This upright carries the high end of a folding exercise bench and leans 13° from vertical. Heights are along it, from the level of the hinged spine's middle. A hinge bracket, 46 mm wide, is welded to its front from -28 to +16. A 22 mm rod is welded through it at -12, and a removable 22 mm bar crosses at +133, held by an M8 set screw from behind. A wire eye, 35 mm tall, is welded to the front at +203.

A 32 mm square leg slides up inside between two plastic guides, 100 mm long and 2.2 mm thick, with 0.3 mm play a side. Their 9.6 mm side pegs and an M12 locking screw from behind sit 50 mm above the lower end. Both screws turn in square nuts, M8 and M12, welded to the upright's back over clearance holes. At full reach the leg's top is at -161; at its shortest, the floor bar's top comes to -298. The leg pushes up with 1,225 N in the worst test, and hands pull the bar forward with 600 N. We need 30,000 a year, for indoor use.

The leg and its guides settle the section: 32 + 2 × (0.3 + 2.2) = 37 mm inside, which is a 40 x 40 x 1.5 mm tube. In S235 steel it is lightly stressed. The leaning foot load gives about 110 N·m just below the bracket, or 40 MPa.

The tube runs from -266.5 to +230. The lower end leaves the leg 105 mm of overlap at full reach, and still clears the floor bar by about 30 mm at the shortest setting. The upper end leaves room above the eye's weld.

It is sawn square and drilled in one jig, then welded and powder coated. The removable bar gets 23 mm holes, with room for the coat on both parts; the welded rod gets 22.5 mm. The guides' pegs sit in 10 mm holes through both sides. The set screw (9 mm) and locking screw (13 mm) pass through the back wall only, so the front stays whole there.

CAD program (OpenSCAD, mm):

```openscad
// Post.

$fn = 96;

TUBE = 40;  // spine and post
TUBE_R = 3;
WALL = 1.5;
ROD_HOLE = 23;
WELD_HOLE = 22.5;
BOLT_HOLE = 9;  // for M8
POST_TOP = 230;
UPPER_BAR_AT = 133;
ANKLE_ROD_AT = -12;
POST_FOOT = -266.5;
KNOB_UP = 50;
KNOB_HOLE = 13;
KNOB_AT = POST_FOOT + KNOB_UP;
PEG_HOLE = 10;
POST_CROSS_HOLES = [[UPPER_BAR_AT, ROD_HOLE], [ANKLE_ROD_AT, WELD_HOLE], [KNOB_AT, PEG_HOLE]];
POST_BACK_HOLES = [[UPPER_BAR_AT, BOLT_HOLE], [KNOB_AT, KNOB_HOLE]];  // set screw and height knob

module rounded_square(size, radius) {
    offset(r = radius)
        square(size - 2 * radius, center = true);
}

module post() {
    difference() {
        translate([0, 0, POST_FOOT])
            linear_extrude(height = POST_TOP - POST_FOOT)
                difference() {
                    rounded_square(TUBE, TUBE_R);
                    rounded_square(TUBE - 2 * WALL, TUBE_R - WALL);
                }

        for (hole = POST_CROSS_HOLES)
            translate([0, 0, hole[0]])
                rotate([0, 90, 0])
                    cylinder(d = hole[1], h = 2 * TUBE, center = true);

        for (hole = POST_BACK_HOLES)
            translate([0, 0, hole[0]])
                rotate([-90, 0, 0])
                    cylinder(d = hole[1], h = TUBE);
    }
}

post();
```
